This panel covers the keypad on a robotic mower's back. Measure from the circuit board's centre, x forward, and up from the well's floor. The 58 × 108 mm board lies with its top at 8.4 mm and has holes for 2.9 mm screws at x -20 and 16, y ±49. Four 10.8 mm key caps stand at x -20, 20 mm apart, on a silicone mat that the board presses against the panel's underside to keep rain out; a row of lamps needs a window round x 6, which a glued lens closes. Screws of 2.9 mm come up through the floor at (-16, ±70) and (18, ±66). A foam strip, 3 mm thick, surrounds the board and its lead's hole at (1, 68), and should be pressed to 2 mm. A round cap of 72 mm radius stands at x 112. The well's half width is 85 to 88 mm as far forward as x 17, and narrows from there to 48 mm at x 71. Behind, a stop button's 4 mm trunnions lie in open cradles at x -36, y ±71, 5 mm up; its arms, 5.8 mm wide and reaching 11.5 mm up, pass at ±66. The button's front edge lies at x -40 within y ±47, and at x -49 to -51 beyond y ±57. It faces sun and rain; 30,000 a year.

The panel has to press a seal, hold a board and keep the stop button in its hinge, so one moulding does all three. It is ASA, 2 mm thick, for the sun.

The top lies 18 mm above the floor and slopes down beyond y ±46, so rain runs off. Its front edge follows the round cap. Four bosses reach the floor for the screws from below, so no screw shows. Four shorter ones take the board's screws from underneath.

A 1.2 mm wall runs round board and lead hole and ends 2 mm above the floor, which gives the foam its squeeze. Half cradles hang over the trunnions and close the hinge when the panel is screwed down. Notches let the arms pass.

The key holes are 11.6 mm wide, so the caps don't bind. The window is six-sided with rounded corners, 28 mm long and 81 mm wide. Everything draws downward without slides.

The model, in CadQuery:

```python
"""Keypad panel, drawn in its place on the mower: X forward, Y left, Z up. The board's centre lies at x -236, y 0, and the well's floor at z 227."""

import math
import cadquery as cq

SIDES = (-1, 1)
THIN = 2
DRAFT, PIN_DRAFT = 1, 0.6  # degrees
SMALL_PILOT = 2.35
SMALL_BOSS = 6.2
CONSOLE_FLOOR = 227
CAP_X = -124
CAP_R = 72
STOP_HINGE, STOP_PIN_D, STOP_ARM_Y, STOP_WEB = (-272, 232), 4, 66, 6.5
PANEL_EDGE = [(-275, 46.5), (-284, 56.6), (-286, 84), (-219, 87), (-166, 47.5)]
PANEL_TOP = 245
DISPLAY_X, DISPLAY = -230, [(-14, 31), (0, 41), (14, 31)]
KEY_X = -256
KEY_PITCH = 20
KEY_D = 11
PANEL_SCREWS = [(x, s * y) for x, y in ((-252, 70), (-218, 66)) for s in SIDES]
KEYPAD_X = -236
KEYPAD_Z = 233.8
KEYPAD_HOLES = [(x, y) for x in (-20, 16) for y in (-49, 49)]
KEYPAD_WALL = [(-269, -58.5), (-202.5, -58.5), (-202.5, 58.5), (-223, 58.5), (-223, 80), (-247, 80), (-247, 58.5), (-269, 58.5)]  # round the board and its lead's hole
KEYPAD_GASKET_GAP = 2
BOARD = 1.6


def lean(height, degrees=DRAFT):
    return abs(height) * math.tan(math.radians(degrees))


def both(half):
    """A whole outline from its half on +Y."""
    return [*half, *((x, -y) for x, y in reversed(half) if y)]


def across(half):
    """A whole outline from its half on +U."""
    return [*half, *((-u, v) for u, v in reversed(half) if u)]


def box(x0, x1, y0, y1):
    return [(x0, y0), (x1, y0), (x1, y1), (x0, y1)]


def grown(points, by):
    """A polygon with its sides moved outward."""
    way = math.copysign(1, sum(a[0] * b[1] - a[1] * b[0] for a, b in zip(points, points[1:] + points[:1])))
    out = []
    for a, b, c in zip(points[-1:] + points, points, points[1:] + points[:1]):
        m, n = (cq.Vector(q[1] - p[1], p[0] - q[0], 0).normalized() * way for p, q in ((a, b), (b, c)))
        step = (m + n) * (by / (1 + m.dot(n)))
        out.append((b[0] + step.x, b[1] + step.y))
    return out


def outline(points, z):
    return cq.Wire.makePolygon([cq.Vector(x, y, z) for x, y in points], close=True)


def block(points, z0, z1, draft=DRAFT, grow=0):
    """A prism that has the outline at z0 and narrows toward z1 by the draft."""
    steps = ((z0, grow), (z1, grow - lean(z1 - z0, draft)))
    return cq.Workplane(obj=cq.Solid.makeLoft([outline(grown(points, g), z) for z, g in steps], True))


def post(x, y, z0, z1, d, draft):
    """A round post of diameter d at z0 that widens toward z1 by the draft."""
    end = d / 2 + lean(z1 - z0, draft)
    return cq.Workplane(obj=cq.Solid.makeCone(d / 2, end, abs(z1 - z0), cq.Vector(x, y, z0), cq.Vector(0, 0, z1 - z0)))


def cored(x, y, mouth, end, d):
    """The hole that a core pin leaves: it narrows from its mouth."""
    return post(x, y, mouth, end, d, -PIN_DRAFT)


def boss(x, y, tip, root):
    return post(x, y, tip, root, SMALL_BOSS, 0.7).cut(cored(x, y, tip, root, SMALL_PILOT))


def wall_round(points, tip, root, thick):
    """A rib that runs all round an outline."""
    return block(points, tip, root, -0.7, thick / 2).cut(block(points, tip, root, 0.7, -thick / 2))


def end_view(points, x0, x1):
    """A profile of (y, z) points drawn out along X."""
    return cq.Workplane("YZ", origin=(x0, 0, 0)).polyline(points).close().extrude(x1 - x0)


def hinge_cradle(side, z0, z1):
    x, z = STOP_HINGE
    y = side * (STOP_ARM_Y + 5)
    pin = cq.Workplane("XZ", origin=(x, y, z)).circle((STOP_PIN_D + 0.4) / 2).extrude(3, both=True)
    return block(box(x - 4.6, x + 4.6, y - 1.7, y + 1.7), z0, z1, -1).cut(pin)


def panel_form(inset):
    return (
        block(both(PANEL_EDGE), CONSOLE_FLOOR - inset, 250, grow=-inset)
        .intersect(end_view(across([(95, 220), (95, PANEL_TOP - 7.5 - inset), (46, PANEL_TOP - inset)]), -300, -150))
        .cut(post(CAP_X, 0, 220, 255, 2 * (CAP_R + 0.4 + inset), 1))
    )


def keys():
    return [(KEY_X, (k - 1.5) * KEY_PITCH) for k in range(4)]


def display():
    return both([(DISPLAY_X + x, y) for x, y in DISPLAY])


def panel_notches():
    return [end_view([(s * STOP_ARM_Y + y, z) for y, z in across([(4.4, 220), (3.8, STOP_HINGE[1] + STOP_WEB + 1)])], -292, -280) for s in SIDES]


under = PANEL_TOP - THIN

room = panel_form(THIN)
for x, y in PANEL_SCREWS:
    room = room.cut(boss(x, y, CONSOLE_FLOOR, PANEL_TOP))
for x, y in KEYPAD_HOLES:
    room = room.cut(boss(KEYPAD_X + x, y, KEYPAD_Z + BOARD, PANEL_TOP))
for s in SIDES:
    room = room.cut(hinge_cradle(s, STOP_HINGE[1] + 0.1, PANEL_TOP))
room = room.cut(wall_round(KEYPAD_WALL, CONSOLE_FLOOR + KEYPAD_GASKET_GAP, PANEL_TOP, 1.2))  # it stands on the gasket

panel = panel_form(0).cut(room)
for notch in panel_notches():
    panel = panel.cut(notch)

window = (
    cq.Workplane("XY", origin=(0, 0, under - 1))
    .polyline(display())
    .close()
    .extrude(PANEL_TOP + 2 - under)
    .edges("|Z")
    .fillet(3)
)
key_holes = (
    cq.Workplane("XY", origin=(0, 0, PANEL_TOP + 1))
    .pushPoints(keys())
    .circle((KEY_D + 0.6) / 2)
    .extrude(-(PANEL_TOP + 2 - under))
)
panel = panel.cut(window).cut(key_holes)

result = panel
```
